Over the 70 mm pump port in a vacuum chamber's base plate stands a guard made of a 9 mm thick ring, a sleeve of wire mesh and a 1 mm roof; four of these parts, on a radius of 38.5 mm about the port, hold the ring down and carry the roof with its underside 49 mm above the plate. The ring and the roof have 4.5 mm holes, the plate has blind M4 holes threaded 6 mm deep, and M4 nuts 3.2 mm high go on above the roof. Nothing may stand over the port or touch the mesh, whose inside radius is 42.5 mm, and no gas may stay trapped, since the chamber has to reach 1e-5 mbar; the load is only the light roof, the guard comes apart for cleaning, and 160 pieces are needed a year.

Ring and roof can share their fixings, so each spacer is a post with an M4 stud at both ends, turned from 304 bar. The post is 40 mm long, which with the 9 mm ring puts the roof at 49 mm. Its 7 mm diameter just fills the room there is: on a radius of 38.5 mm it reaches from the port's edge at 35 mm to 42 mm, inside the mesh.

The lower stud is 14 mm long, 9 for the ring and 5 in the plate. The upper one is 5 mm and takes roof and nut, 4.2 mm together.

A stud in a blind hole would shut in air that leaks out for hours. A 1.5 mm bore therefore runs up through the lower stud into a 2.5 mm cross hole, 4 mm above the ring. The same cross hole takes a tommy bar to tighten the post before the mesh goes on.

CAD program (OpenSCAD, mm):

```openscad
// Guard spacer. z = 0 is its lower shoulder, on top of the ring and 9 mm above the base plate.

$fn = 96;

pitch = 0.7;   // M4
relief = 1.3;  // width of the groove in which a thread ends
guard_ring_t = 9;
guard_h = 40;
guard_bar_z = 4;

spacer_d = 7;
thread_d = 4;
vent_d = 1.5;
bar_d = 2.5;
foot = -guard_ring_t - 5;
eps = 0.01;

// A threaded end, with a relief at its shoulder and a chamfer at its tip.
module spigot(size, pitch, shoulder, tip) {
    r = size / 2;
    lead = round(10 * (0.7 * pitch + 0.01)) / 10;
    way = sign(tip - shoulder);
    root = shoulder - way * eps;
    neck = shoulder + way * relief;
    rotate_extrude()
        polygon([
            [0, root], [r - lead, root], [r - lead, neck], [r, neck],
            [r, tip - way * lead], [r - lead, tip], [0, tip]
        ]);
}

difference() {
    union() {
        cylinder(d = spacer_d, h = guard_h);
        spigot(thread_d, pitch, 0, foot);
        spigot(thread_d, pitch, guard_h, guard_h + 5);
    }

    // vents the blind hole by way of the hole for the tommy bar
    translate([0, 0, foot - eps])
        cylinder(d = vent_d, h = guard_bar_z - foot + eps);

    translate([0, 0, guard_bar_z])
        rotate([90, 0, 0])
            cylinder(d = bar_d, h = spacer_d + 2 * eps, center = true);
}
```
